- Seals grease in at both ends of a gear housing's barrel, under a bolted cover.
- Datum: the barrel's axis. The barrel is 90 mm across at both ends.
- First end: bore 62 mm, with a chamfer that opens it to 63. A 61.96 mm spigot enters it.
- Second end: bore 52 mm, with a 51.96 mm spigot.
- Covers: 96 mm across at the first end, 88 mm at the second.
- Bolts at both ends: four M5 on a 74 mm circle, 90° apart.
- The grease is synthetic and doesn't run. There is no pressure.
- Shims set the bearings' play after closing, so the thickness may vary a little.
- Ten a year, two for each unit.

Turned faces with thick grease behind them and no pressure need only a thin, oil-proof gasket paper. I choose 0.5 mm. Its crush doesn't upset the bearings, since they are shimmed with the covers tight.

One gasket can serve both ends if it suits the larger bore. Its own bore is 62.5 mm, which clears the 61.96 mm spigot by 0.27 mm all round. At the other end it simply starts further out. The outside is 88 mm, so it doesn't stand out past the smaller cover.

The four holes are 5.5 mm. They leave 3 mm of paper toward the bore and 4.25 mm toward the outside. A laser cuts the ring and holes from flat sheet. For ten a year a punching die would not pay.

The model, in CadQuery:

```python
"""End gasket."""

import math
import cadquery as cq

CLEAR = {2: 2.4, 3: 3.4, 4: 4.5, 5: 5.5, 6: 6.6, 8: 9, 10: 10.5, 12: 12.5}
END_PCD = 74
GASKET_T = 0.5
END_GASKET = (88, 62.5)


def sin(degrees):
    return math.sin(math.radians(degrees))


def cos(degrees):
    return math.cos(math.radians(degrees))


def polar(radius, degrees):
    return radius * cos(degrees), radius * sin(degrees)


def bolt_circle(diameter, count, start=0):
    return [polar(diameter / 2, start + 360 * k / count) for k in range(count)]


def gasket(outside, inside, holes, size):
    return (
        cq.Workplane("XY")
        .circle(outside / 2)
        .circle(inside / 2)
        .pushPoints(holes)
        .circle(CLEAR[size] / 2)
        .extrude(GASKET_T)
    )


result = gasket(*END_GASKET, bolt_circle(END_PCD, 4), 5)
```
